- Idler in an open gear train of a children's construction set, and the fastest gear in it at 410 rpm.
- Datum: its own axis and mid-plane.
- Driven by a 41-tooth gear 29.5 mm away; drives a 26-tooth gear 22 mm away. Both are module 1, 8.4 mm wide and on the same mid-plane.
- Must also mesh with the set's gears at right angles.
- Sits on a cross axle, 4.7 mm over arms 1.8 mm thick. Pushed on and pulled off by hand, it must stay put in use.
- A bearing's end ring lies 4.3 mm behind the mid-plane.
- Tooth load: 3.2 N at stall, about 5.5 N in a jam. Dry, indoors, handled by children.
- 100,000 a year.

The centre distances settle the teeth: 2 x 29.5 - 41 = 18. Loads are low, 5.5 / (3 x 1 x 0.3) = 6 MPa on the full part of the tooth, so handling and meshing shape this gear more than strength does.

The teeth are full over the middle 3 mm and bevelled toward both faces, so that another gear can enter at right angles. The 8.4 mm width stays 0.1 mm clear of the bearing ring and gives a steady seat on the axle.

I mould it in acetal, which runs dry against its neighbours. Rim and hub stand on a 1.8 mm web. Four blocks stiffen the rim, and each is cored from both faces by a pocket 1.8 mm wide, which leaves 0.8 mm walls at its sides. The blocks start 4.5 mm from the axis, so each pocket opens toward the hub, and the mould steel there is 1.1 mm thick. Blocks with a 0.8 mm wall on that side too would start at 3.6 mm, only 0.22 mm short of the hub at the web and 0.31 mm at the faces, and steel that thin and 3.3 mm high would break.

The cross bore has 0.1 mm play and opens toward both faces. Two pads, 0.05 mm tight, grip the axle over the middle 3 mm. Plain moulding scatters more than that, so the core pins are lapped to fit.

The model, in build123d:

```python
"""Small gear."""

from functools import cache
from math import acos, cos, pi, radians, sin, tan
from build123d import *

DRAFT = 1  # walls
RIB_DRAFT = 0.5  # ribs, fins, tubes and bores
LAND = 3  # the part of a bore that guides has no draft
LEAD_IN = 0.3
PITCH = 9
CROSS_D, CROSS_ARM, CROSS_PLAY = 4.7, 1.8, 0.1  # the axle, and its play in a cross bore
CROSS_GRIP = 0.05  # two pads in a bore's land are this much tight on the axle, and hold anywhere along it with 10 to 30 N
MODULE, BACKLASH, ADDENDUM, DEDENDUM = 1, 0.2, 0.95, 1.45
SMALL_TEETH = 18
GEAR_W, GEAR_LAND, WEB_T, RIM_T, HUB_D = 8.4, 3, 1.8, 1.1, 6.7
FRAME_W, FRAME_POCKET = 3.4, 1.8  # walls of 0.8 at the sides of the pockets, which open toward the hub
SMALL_FRAME_R = 5.3
SMALL_BLOCK_START = 4.5  # from the axis; the mould's steel between hub and blocks is 1.1 thick


def level(z, down=False):
    """The plane at height z; one that looks down keeps x and mirrors y."""
    return Plane((0, 0, z), x_dir=(1, 0, 0), z_dir=(0, 0, -1 if down else 1))


def rect(x0, x1, y0, y1, z=0, down=False, r=0):
    with BuildSketch(level(z, down)) as sketch:
        with Locations(((x0 + x1) / 2, (y0 + y1) / (-2 if down else 2))):
            RectangleRounded(abs(x1 - x0), abs(y1 - y0), r) if r else Rectangle(abs(x1 - x0), abs(y1 - y0))
    return sketch.sketch


def disc(d, x=0, y=0, z=0, down=False):
    with BuildSketch(level(z, down)) as sketch:
        with Locations((x, -y if down else y)):
            Circle(d / 2)
    return sketch.sketch


def cross(z=0, over=0, span=None):
    """Section of the set's cross axle; over makes it wider, and span is a size over the arms of its own."""
    with BuildSketch(level(z)) as sketch:
        Rectangle(2 * CROSS_D, CROSS_ARM + over)
        Rectangle(CROSS_ARM + over, 2 * CROSS_D)
        Circle((span or CROSS_D + over) / 2, mode=Mode.INTERSECT)
    return sketch.sketch


def two_sided(outline, width, taper=RIB_DRAFT):
    """The outline, raised to both sides of z = 0 with draft."""
    with BuildPart() as solid:
        extrude(outline, width / 2, taper=taper)
        mirror(about=Plane.XY)
    return solid.part


def flare(length):
    """How much wider a drafted bore gets over that length."""
    return 2 * length * tan(radians(RIB_DRAFT))


def cross_grips(floor, start):
    """Two pads at the ends of a cross bore's arms along X, from its floor to start, and their ramps."""
    way, r = 1 if start > floor else -1, (CROSS_D - CROSS_GRIP) / 2
    with BuildPart() as pads:
        with BuildSketch(Plane.XZ):
            with BuildLine():
                Polyline((r, floor - way), (r, start - way * 0.1), (r + 0.4, start + way * 1.5), (r + 0.4, floor - way), close=True)
            make_face()
        revolve(axis=Axis.Z)
        Box(2 * CROSS_D, CROSS_ARM + 0.6, 4 * PITCH, mode=Mode.INTERSECT)
    return pads.part


def cross_socket(floor, top, land=LAND):
    """A bore for the set's cross axle: it guides and grips at its floor, and opens toward the top."""
    way = 1 if top > floor else -1
    start, lip = floor + way * land, top - way * LEAD_IN
    over = CROSS_PLAY + flare(abs(lip - start)) + 0.01
    with BuildPart() as tool:
        loft([cross(floor, CROSS_PLAY), cross(start, CROSS_PLAY), cross(lip, over), cross(top, over + LEAD_IN, CROSS_D + over + 0.1)], ruled=True)
        add(cross_grips(floor, start), mode=Mode.SUBTRACT)
    return tool.part


def cross_bore(length):
    """A cross bore through a piece of that length, centred on z = 0."""
    with BuildPart() as tool:
        for side in (-1, 1):
            add(cross_socket(0, side * length / 2, LAND / 2))
    return tool.part


def polar(r, angle):
    return r * cos(angle), r * sin(angle)


def flank(module, teeth, tip, root, backlash, shift=0, foot=1):
    """Radius and half angle along a 20 degree involute flank, from root to tip."""
    pressure = radians(20)
    base = module * teeth / 2 * cos(pressure)
    at_base = (pi / 2 + 2 * shift * tan(pressure) - backlash / 2 / module) / teeth + tan(pressure) - pressure
    start = max(base, root + 0.05)
    points = [(r, at_base - tan(acos(base / r)) + acos(base / r)) for r in (start, (start + tip) / 2, tip)]
    return [(root, foot * points[0][1]), *points]


def rim_radius(teeth):
    return MODULE * (teeth / 2 - DEDENDUM)


def bevelled_tooth(teeth):
    """An involute tooth on +X that is bevelled down to the rim on both faces."""
    root, tip = rim_radius(teeth), MODULE * (teeth / 2 + ADDENDUM)
    full = [polar(r, half) for r, half in flank(MODULE, teeth, tip, root - 0.3, BACKLASH)]
    waist = [polar(r, 0.8 * half) for r, half in flank(MODULE, teeth, tip - 0.75, root - 0.3, BACKLASH)]
    slim = [(root - 0.3, 0.42), (root + 0.05, 0.4), (root + 0.2, 0.32), (root + 0.35, 0.16)]
    sections = [(GEAR_LAND / 2, full), (GEAR_LAND / 2 + 1.2, waist), (GEAR_W / 2 - 0.1, slim)]
    with BuildPart() as tooth:
        for z, points in [(-z, points) for z, points in sections[::-1]] + sections:
            with BuildSketch(level(z)):
                with BuildLine():
                    other = [(x, -y) for x, y in points]
                    Polyline(points[1], points[0], other[0], other[1])
                    ThreePointArc(*other[1:])
                    Line(other[3], points[3])
                    ThreePointArc(*points[:0:-1])
                make_face()
        loft(ruled=True)
    return tooth.part


def gear_blank(teeth):
    """Teeth, rim, web and hub."""
    with BuildPart() as gear:
        add(two_sided(disc(2 * rim_radius(teeth) + 0.1), GEAR_W))
        for side in (-1, 1):
            extrude(disc(2 * (rim_radius(teeth) - RIM_T), z=side * GEAR_W / 2, down=side > 0), (GEAR_W - WEB_T) / 2, taper=DRAFT, mode=Mode.SUBTRACT)
        add(two_sided(disc(HUB_D + 0.1), GEAR_W, DRAFT))
        with PolarLocations(0, teeth):
            add(bevelled_tooth(teeth))
        add(cross_bore(GEAR_W), mode=Mode.SUBTRACT)
    return gear.part


def frame_block(start, teeth):
    with BuildPart() as block:
        extrude(rect(start, rim_radius(teeth) - 0.4, -FRAME_W / 2, FRAME_W / 2), GEAR_W / 2, taper=RIB_DRAFT)
        fillet(block.edges().group_by(Axis.Z)[1].sort_by(Axis.X)[:2], 0.6)
        mirror(about=Plane.XY)
    return block.part


def frame_pockets(radius):
    with BuildPart() as pockets:
        for side in (-1, 1):
            half = FRAME_POCKET / 2
            extrude(rect(radius - half, radius + half, -half, half, side * GEAR_W / 2, side > 0), (GEAR_W - WEB_T) / 2, taper=DRAFT)
    return pockets.part


@cache
def make_small_gear():
    with BuildPart() as gear:
        add(gear_blank(SMALL_TEETH))
        with PolarLocations(0, 4, 45):
            add(frame_block(SMALL_BLOCK_START, SMALL_TEETH))
            add(frame_pockets(SMALL_FRAME_R), mode=Mode.SUBTRACT)
    return gear.part


result = make_small_gear()
```
